Eleven cables and hoses run up the middle of a slewing robot and twist by 170° each way between two clamps; this part carries one clamp. The clamp is a bought plate, 150 × 115 mm, whose cables pass through a field of 110 × 75 mm, with four M5 screws at 130 × 95 mm. One carrier spans a round hole of 240 mm under the base's steel deck, where welded ribs begin 155 mm from the hole's centre. The other lies on a steel bulkhead, across the 170 mm width of a 170 × 280 mm window, with a wall 130 mm from the clamp's middle. The hall is dusty, and 120 are needed a year.

One shape can serve both places if it is long enough for the round hole and short enough for the column. At 250 mm it overlaps the 240 mm hole by 5 mm at mid-width and by about 20 mm near its corners, and stays 5 mm from the column's wall. Its corners lie about 138 mm from the centre, inside the ribs.

I laser-cut it from 6 mm S235, which welds directly to deck and bulkhead. The width of 130 mm leaves 17.5 mm outside the screw rows. The window matches the clamp's 110 × 75 mm field. Four M5 threads go straight through the plate; 6 mm gives them more than seven turns, so no nuts are needed where a hand hardly reaches. Threads are cut in a jig before welding, and the piece is powder-coated with its weldment.

The model, in OpenSCAD:

```openscad
// Base bridge.

$fn = 96;

bridge = [250, 130, 6];  // carries a cable clamp, under the deck and in the column
arm_hole = [110, 75];
arm_cover_screws = [130, 95];
eps = 0.01;

module rounded_rectangle(size, r) {
    offset(r) square([size[0] - 2 * r, size[1] - 2 * r], center = true);
}

module grid(dx, dy, nx = 2, ny = 2) {
    for (i = [0 : nx - 1], j = [0 : ny - 1])
        translate([dx * (i - (nx - 1) / 2), dy * (j - (ny - 1) / 2)])
            children();
}

module cable_bridge_blank() {
    difference() {
        rounded_rectangle(bridge, 8);
        rounded_rectangle(arm_hole, 12);
    }
}

difference() {
    linear_extrude(bridge[2]) cable_bridge_blank();
    grid(arm_cover_screws[0], arm_cover_screws[1])
        translate([0, 0, -eps]) cylinder(d = 5, h = bridge[2] + 2 * eps);
}
```
